- Removable lower shell over a robot's shoulder drive; a fitter takes it off from below to reach everything inside.
- Datum: the drive's level axis; stations run from the crank's middle plane toward the tail.
- Inside: 140 mm diameter to station 132, 136 to 210, 104 to 330, then smaller, ending at 413.
- Two threaded M5 posts point down, ending 78 mm below the axis at station 96 and 74 mm below at 324.
- Fixed upper shell: 156 mm wide with 42 mm corners, narrowing 1° a side from station 78 to its end at 445, where its edge is rounded at 36 mm. Its lower edge lies 44 mm above the axis at station 78 and follows the roof's 1° slope.
- Front neighbour: a rough casting, face at station 82 on the axis, falling back 1.5° above and below it. A round boss stands out of it, 146 mm across at the face and 140 at station 85.
- Load: its own weight and knocks, above food packs.
- 180 a year.

It has to come off downward, so I make it a trough, open at the top and at the casting. At a 0.5 mm seam it meets the upper shell's outline within 0.2 mm. Inside, the 140 mm housing leaves about 2.8 mm on each side at station 132, and the casting's boss 2.1 mm at the rim, so it comes off without tilting. It must not drop quite straight, though: the rim's upper ends would pass the casting's face at the axis with only 0.4 mm to spare. The fitter draws it about 5 mm toward the tail as it comes down.

At 180 a year a simple ABS mould pays, and the colour is in the material, so no paint can flake onto food. The wall is 3.5 mm. The front rim follows the casting's 1.5° slope and stands 1.5 mm off it, because a rough casting strays.

Two 5.5 mm holes in the underside meet the posts. They are drilled afterwards in a jig, so that shrinkage can't shift them off the posts. The mould needs no slides either way, as the holes point along its opening within 5°. The part lies tilted 5° in the mould to free its flat tail. Upright side walls, about 125 mm deep, would have only 0.1° of draft in that direction, and at the front their top edges would even lean inward by 0.15 mm, where the seam cuts the upper shell's 42 mm corners. They would bind in the mould. So both faces of each side wall lean inward by 1° from the seam down, which makes 1.1° in the mould, and they run straight up to the seam. This costs about 0.8 mm of the room on each side at the axis. Release must still be proven on the first shots.

The model, in FreeCAD:

```python
"""Pod cover. A trough that comes off downward after its two screws are out, and bares the whole drive.

z runs along the drive's axis, from the crank's middle plane toward the tail; y points down.
"""

import math
import FreeCAD as App
import Part
from FreeCAD import Vector

DRAFT = 1.5
POD_W, POD_H, POD_R, POD_END, POD_TIP_R, POD_DRAFT, POD_WALL, POD_GAP = 156, 164, 42, 445, 36, 1, 3.5, 1.5
POD_SEAM, POD_SEAM_GAP = 38, 0.5  # under the pod's top
SIDE_DRAFT, HULL_RISE = 1, 10  # the side walls' lean, in degrees; how far the hull's top is raised, to keep its rounded corners above the seam
EAR_Z1 = 82
COVER_SCREW_Z = 96
TAIL_SCREW_Z = 324
CLEAR = {3: 3.4, 4: 4.5, 5: 5.5, 6: 6.6, 8: 9, 10: 11, 12: 13.5, 16: 17.5}
X = Vector(1, 0, 0)
Y = Vector(0, 1, 0)
Z = Vector(0, 0, 1)


def drill(shape, d, depth, way, *points):
    """Round holes that start at the points and run along way."""
    return shape.cut([Part.makeCylinder(d / 2, depth, Vector(*p), way) for p in points])


POD_START = EAR_Z1 - 4
POD_SCREW_ZS = (COVER_SCREW_Z, TAIL_SCREW_Z)


def rounded_section(centres, r, z):
    """A closed outline around the centres of its four corner arcs."""
    angles = [(SIDE_DRAFT, 90), (90, 180 - SIDE_DRAFT), (180 - SIDE_DRAFT, 270), (270, 360 + SIDE_DRAFT)]
    arcs = [Part.makeCircle(r, Vector(x, y, z), Z, a, b) for (x, y), (a, b) in zip(centres, angles)]
    edges = []
    for arc, following in zip(arcs, arcs[1:] + arcs[:1]):
        start = arc.valueAt(arc.LastParameter)
        end = following.valueAt(following.FirstParameter)
        edges += [arc, Part.LineSegment(start, end).toShape()]
    return Part.Wire(edges)


def pod_hull(wall):
    """Its sides lean inward from the seam down, to leave the mould; what stands above the seam is cut off."""
    seam, high, low = POD_SEAM + POD_SEAM_GAP - POD_H / 2, wall - POD_H / 2 - HULL_RISE, POD_H / 2 - wall
    r = POD_R - wall
    lean = math.radians(SIDE_DRAFT)
    high, low = high + r, low - r  # the levels of the corners' centres
    wide, narrow = [POD_W / 2 - wall - (y - seam) * math.tan(lean) - r / math.cos(lean) for y in (high, low)]
    centres = [(narrow, low), (-narrow, low), (-wide, high), (wide, high)]
    end = POD_END - wall
    end_r = r - (end - POD_START) * math.tan(math.radians(POD_DRAFT))
    hull = Part.makeLoft([rounded_section(centres, r, POD_START), rounded_section(centres, end_r, end)], True, True)
    return hull.makeFillet(POD_TIP_R - wall, [e for e in hull.Edges if e.CenterOfMass.z > end - 0.01])


def pod_r(z):
    """How far the top and underside of the whole pod, both shells together, lie from the axis."""
    return POD_H / 2 - (z - POD_START) * math.tan(math.radians(POD_DRAFT))


def below_rim():
    """The cover's rim follows the draft of the casting in front, and stands off by more than that strays."""
    rim, level = EAR_Z1 + POD_GAP, POD_H / 2 - 2 * POD_WALL
    low = rim - level * math.tan(math.radians(DRAFT))
    points = [(-POD_H, 0), (POD_H, 0), (POD_H, low), (level, low), (0, rim), (-level, low), (-POD_H, low)]
    outline = Part.makePolygon([Vector(-POD_W, y, z) for y, z in points + points[:1]])
    return Part.Face(outline).extrude(X * (2 * POD_W))


def pod_roof(z):
    """The frame of the pod's top at a station; its y points down into the pod."""
    return App.Placement(Vector(0, -pod_r(z), z), App.Rotation(X, -POD_DRAFT))


def pod_shell(seam):
    """The part of the pod's shell that lies below the seam."""
    above = Part.makeBox(2 * POD_W, POD_H, 2 * POD_END, Vector(-POD_W, seam - POD_H, -POD_END))
    above = above.transformed(pod_roof(POD_START).toMatrix())
    return pod_hull(0).cut([pod_hull(POD_WALL), below_rim()]).cut(above)


cover = pod_shell(POD_SEAM + POD_SEAM_GAP)
cover = drill(cover, CLEAR[5], POD_H, Y, *[(0, 0, z) for z in POD_SCREW_ZS])

result = cover
Part.show(result)
```
